- Moving part of a turbomolecular pump: blade rows above, smooth drag skirt below. 69,000 rpm clockwise from above, up to 120 °C; 600 a year.
- Heights from the floor of the steel hub's cup that carries it. Cup: 18 bore, 4.5 deep, 22 outside.
- Shaft: 7 mm stud, M6 from 20.5 to 30.5; washers and a 10 mm hexagon nut.
- Fixed blade rings, bore 48, 35°: 11.25 to 15.75 and 21.75 to 26.25.
- Fixed rings, bore 58, 20°: -11.25 to -8.25, -3.75 to -0.75, 3.75 to 6.75.
- Shroud round the blades: 84.5. Inlet lip above: 80 bore, at 35.5.
- Drag sleeve: 68.6 bore, -58 to -18, gap 0.2 to 0.5.
- Inside: motor housing with its retainer, 44 across up to -3.5, screw heads within 40.5 up to 0.
- Blade gaps 0.5 to 1. Balancing is done through the inlet; for service the rotor is pulled off upward, with casing and fixed rings removed.

Speed settles the material. At 69,000 rpm the skirt's hoop stress is 2,810 × 235² = 155 MPa, so I use 7075-T6, with about 500 MPa yield when cold. The rotor is turned, then its blades are cut on a five-axis mill.

Six rows fill the spaces above, between and below the fixed rings with 0.75 mm gaps. Angles fall from 40° at the top, to catch gas, to 20° below, to hold it. Blades are 0.8 mm thick and stand at least 2.0 mm apart at the root, for the cutter.

The skirt is 67.8 mm outside with a 2.9 mm wall, which gives 0.4 mm of gap at rest. At full speed it grows 0.07 mm in radius, leaving 0.33 mm when cold. At 120 °C it grows another 0.08 mm, which leaves 0.25 mm in a sleeve that stays cool. A 68 mm skirt would keep only 0.15 mm there, 0.05 mm less than the brief allows.

A spigot, 0.015 mm tight, stands in the steel cup. Aluminium expands more than steel, so heat tightens it, by 0.022 mm over 100 K. The nut sits in a 24 mm recess, whose floor has six M3 holes for balance screws and the puller.

The part in FreeCAD (millimetres):

```python
"""Rotor. Its z = 0 is the skirt's lower end, 58 mm below the floor of the hub's cup; heights in the pump put that floor at 104."""

import math

import FreeCAD as App
import Part
from FreeCAD import Vector

EDGE = 0.5  # usual chamfer
PITCH = {2: 0.4, 2.5: 0.45, 3: 0.5, 4: 0.7, 5: 0.8, 6: 1}
ROTOR_TOP, TIP_D, BLADE_T, RECESS_D, RECESS_DEEP = 138, 83, 0.8, 24, 13
INLET_ROW = (7, 40, 48, 30)
UPPER_ROW, MIDDLE_ROW, LOWER_ROW = (4.5, 30, 54, 30), (3, 25, 58, 27), (3, 20, 64, 24)
UPPER_STATOR, LOWER_STATOR = (4.5, 35, 52, 28), (3, 20, 62, 28)
ROWS = [INLET_ROW, UPPER_ROW, MIDDLE_ROW] + 3 * [LOWER_ROW]
STATORS = 2 * [UPPER_STATOR] + 3 * [LOWER_STATOR]
GAP = 0.75
STATOR_RIM = 2
SKIRT_D, SKIRT_BORE, BELL_D, CEILING_D, BELL_TOP = 67.8, 62, 47, 45, 109  # the skirt has room to grow 0.15 mm in radius, hot at full speed
DRAG_Z = 46
DRAG_L = 40
CUP_BORE = 18
CUP_Z = 104
ROTOR_BORE = 7.5
CUP_FIT = 0.015
TRIM_PCD, TRIM_TAP = 18, 6  # M3 for trim screws, and for the puller
ROW_Z = [ROTOR_TOP - sum(r[0] for r in ROWS[:i + 1] + STATORS[:i]) - 2 * GAP * i for i in range(len(ROWS))]
RECESS_Z = ROTOR_TOP - RECESS_DEEP
SEAM = -5.39  # degrees; here the hub's seam ends under a blade of the lowest row and leaves the hub face whole

ORIGIN, AXIS = Vector(0, 0, 0), Vector(0, 0, 1)


def bolt_circle(pcd, count=4, start=45):
    turns = [math.radians(start + 360 * i / count) for i in range(count)]
    return [(pcd / 2 * math.cos(a), pcd / 2 * math.sin(a)) for a in turns]


TRIM_AT = bolt_circle(TRIM_PCD, 6, 0)


def above(datum, *corners):
    """Corners (diameter, height in the pump, chamfer if any), measured from a piece's own end face."""
    return [(d, z - datum, *size) for d, z, *size in corners]


def turned(corners):
    """The revolve of corners (diameter, z, chamfer if any)."""
    points = []
    for i, (d, z, *size) in enumerate(corners):
        corner = Vector(d / 2, 0, z)
        if size:
            for other in (corners[i - 1], corners[(i + 1) % len(corners)]):
                along = Vector(other[0] / 2, 0, other[1]) - corner
                points.append(corner + along * (size[0] / along.Length))
        else:
            points.append(corner)
    half = Part.Face(Part.makePolygon(points + points[:1]))
    return Part.makeSolid(half.revolve(ORIGIN, AXIS, 360).Shells[0])


def ring(inside, outside, high):
    return turned([(inside, 0), (outside, 0), (outside, high), (inside, high)])


def blind_hole(d, deep, core, further):
    """A tapped or reamed hole below z = 0, whose core is drilled further."""
    floor = -deep - further
    return turned([(0, 0), (0, floor - 0.18 * core), (core, floor), (core, -deep), (d, -deep), (d, 0)])


def tapped(d, deep):
    return blind_hole(d, deep, d - PITCH[d], 3 * PITCH[d])


def blades(row):
    """A row of flat blades on z = 0, whose upper edges lead clockwise."""
    high, angle, root_d, count = row
    run, half = high / 2 / math.tan(math.radians(angle)), BLADE_T / 2 / math.sin(math.radians(angle))
    corners = [(run - half, 0), (run + half, 0), (half - run, high), (-half - run, high)]
    points = [Vector(0, y, z) for y, z in corners]
    flat = Part.Face(Part.makePolygon(points + points[:1])).extrude(Vector(TIP_D, 0, 0))
    # the ring's seam is turned away from the blade
    blade = flat.common(ring(root_d - 1, TIP_D, high).rotated(ORIGIN, AXIS, 180)).Solids[0]
    return [blade.rotated(ORIGIN, AXIS, 360 * i / count) for i in range(count)]


NECKS = [stator[2] - 2 * (STATOR_RIM + GAP) for stator in STATORS]
ROTOR_OUT = above(DRAG_Z, (SKIRT_D, DRAG_Z, EDGE), (SKIRT_D, DRAG_Z + DRAG_L), (LOWER_ROW[2], DRAG_Z + DRAG_L))
for row, z, neck, next_row, next_z in list(zip(ROWS[1:], ROW_Z[1:], NECKS, ROWS, ROW_Z))[::-1]:
    ROTOR_OUT += above(DRAG_Z, (row[2], z + row[0]), (neck, z + row[0]), (neck, next_z), (next_row[2], next_z))
ROTOR_OUT += above(DRAG_Z, (INLET_ROW[2], ROTOR_TOP))
ROTOR_IN = above(DRAG_Z, (SKIRT_BORE, DRAG_Z, EDGE), (SKIRT_BORE, DRAG_Z + DRAG_L - 6), (BELL_D, ROW_Z[-1]), (BELL_D, CUP_Z - 2),
                 (CEILING_D, CUP_Z - 1), (CEILING_D, BELL_TOP), (CUP_BORE + CUP_FIT, BELL_TOP), (CUP_BORE + CUP_FIT, CUP_Z, 0.3), (ROTOR_BORE, CUP_Z),
                 (ROTOR_BORE, RECESS_Z), (RECESS_D, RECESS_Z), (RECESS_D, ROTOR_TOP, 0.2))

rotor = turned(ROTOR_OUT + ROTOR_IN[::-1]).rotated(ORIGIN, AXIS, SEAM)
hole = tapped(3, TRIM_TAP)
rotor = rotor.cut([hole.translated(Vector(x, y, RECESS_Z - DRAG_Z)) for x, y in TRIM_AT])
rotor = rotor.fuse([blade.translated(Vector(0, 0, z - DRAG_Z)) for row, z in zip(ROWS, ROW_Z) for blade in blades(row)])

result = rotor.removeSplitter()
Part.show(result)
```
